Carousel disc that carries six crystal holders past a window in a vacuum sensor head. Datum: its axis and source-side face, z = 0; angles from station 1.

- Six stations, every 60° at radius 26. Holders, 17.9 mm, push in from below and stop at z = 5.5. Each latches on a canted spring ring that seats in a groove 20.7 mm across, z = 1 to 3.
- Above each holder, from the top face, sits a ceramic with a flange 19.5 × 1.5; contacts pass through the middle, up to 10 mm wide. A flat plate covers the flanges and must not clamp them.
- Plate screws: six M3 at radius 31, at 30° and every 60°.
- Hub on top: 6 mm spindle, three M3 countersunk screws from below at radius 8.5, heads flush.
- A 3 mm dowel pressed in at radius 25, 90°.
- Fixed posts come within 41.6 mm of the axis.
- Turned by gloved hand on the bench; dry, 130 °C bake.
- 200 a year.

Pockets from both faces set the thickness. The holder takes 5.5 mm, the ceramic's recess 1.7 mm, and a 1.3 mm shelf between them stops the holder: 8.5 mm in all. The recess is 0.2 mm deeper than the flange and 0.4 mm wider, so the plate traps the ceramic loosely.

I turn the disc from 304, hob the rim, then mill pockets and spring grooves in one set-up so that they stay concentric.

The rim has 132 teeth of module 0.6, 80.4 mm over the tips, as a grip for gloved fingers; it clears the posts by 1.4 mm. The teeth stop at 7.5 mm. Above them the disc steps down to 77 mm, under the 77.7 mm root, so the hob runs out freely.

That leaves 2.5 mm of wall from spring groove to tooth root, and 1.4 mm from groove to dowel.

CAD program (CadQuery, mm):

```python
"""Wheel."""

from math import acos, cos, pi, radians, sin, tan
import cadquery as cq

CLEAR = {2: 2.4, 3: 3.4}
EDGE = 0.3
TIGHT = 0.02
STATIONS = 6
STATION_R = 26
WHEEL_T = 8.5
TEETH_H = 7.5
RIM_D = 77
MODULE, TEETH, PRESSURE_ANGLE = 0.6, 132, 20  # the teeth are a grip for indexing by hand
WHEEL_D = MODULE * (TEETH + 2)
PLATE_SCREW_R = 31
HUB_SCREW_R = 8.5
SUNK_HEAD_D = 6.72
SPINDLE_D = 6
POCKET_D, POCKET_PASS = 18, 13
GARTER_GROOVE_D = 20.7
GARTER_GROOVE_W = 2
GARTER_Z = 1
RETAINER_RIM_D = 19.5
RETAINER_PLAY, RETAINER_SEAT = 0.4, 1.7  # the plate traps the ceramic without clamping it
HOME_D = 3
HOME_R = 25
HOME_ANGLE = 90
HOLDER_H = 5.5


def tooth_gap():
    """The room between two involute teeth, about +x."""
    pitch_r = MODULE * TEETH / 2
    pressure = radians(PRESSURE_ANGLE)

    def flank(r):
        roll = acos(pitch_r * cos(pressure) / r)
        angle = pi / 2 / TEETH + tan(roll) - roll - tan(pressure) + pressure
        return r * cos(angle), r * sin(angle)

    left = [flank(pitch_r + height * MODULE) for height in (-1.25, 0, 1.25)]
    right = [(x, -y) for x, y in left]
    return (
        cq.Workplane("XY")
        .moveTo(*left[0])
        .threePointArc(left[1], left[2])
        .lineTo(*right[2])
        .threePointArc(right[1], right[0])
        .close()
        .extrude(TEETH_H)
    )


gap = tooth_gap().val()
gaps = (
    cq.Workplane("XY")
    .polarArray(0, 180 / TEETH, 360, TEETH)
    .eachpoint(lambda loc: gap.moved(loc))
)
rim = (
    cq.Workplane("XY", origin=(0, 0, TEETH_H))
    .circle(RIM_D / 2)
    .extrude(WHEEL_T - TEETH_H)
    .edges(">Z")
    .chamfer(EDGE)
)
pockets = (
    cq.Workplane("XY")
    .polarArray(STATION_R, 0, 360, STATIONS)
    .circle(POCKET_D / 2)
    .extrude(HOLDER_H)
)
garter_grooves = (
    cq.Workplane("XY", origin=(0, 0, GARTER_Z))
    .polarArray(STATION_R, 0, 360, STATIONS)
    .circle(GARTER_GROOVE_D / 2)
    .extrude(GARTER_GROOVE_W)
)

wheel = cq.Workplane("XY").circle(WHEEL_D / 2).extrude(TEETH_H).cut(gaps).union(rim)
wheel = (
    wheel.faces(">Z")
    .workplane(origin=(0, 0, 0))
    .hole(SPINDLE_D)
    .polarArray(STATION_R, 0, 360, STATIONS)
    .cboreHole(POCKET_PASS, RETAINER_RIM_D + RETAINER_PLAY, RETAINER_SEAT)
    .polarArray(HOME_R, HOME_ANGLE, 360, 1)
    .hole(HOME_D - TIGHT)
    .polarArray(PLATE_SCREW_R, 180 / STATIONS, 360, STATIONS)
    .hole(3)
)
wheel = wheel.cut(pockets).cut(garter_grooves)

# the hub screws are sunk into the underside
underside = cq.Workplane(cq.Plane(origin=(0, 0, 0), xDir=(1, 0, 0), normal=(0, 0, -1)))
result = (
    wheel.copyWorkplane(underside)
    .polarArray(HUB_SCREW_R, 0, 360, 3)
    .cskHole(CLEAR[3], SUNK_HEAD_D, 90)
)
```
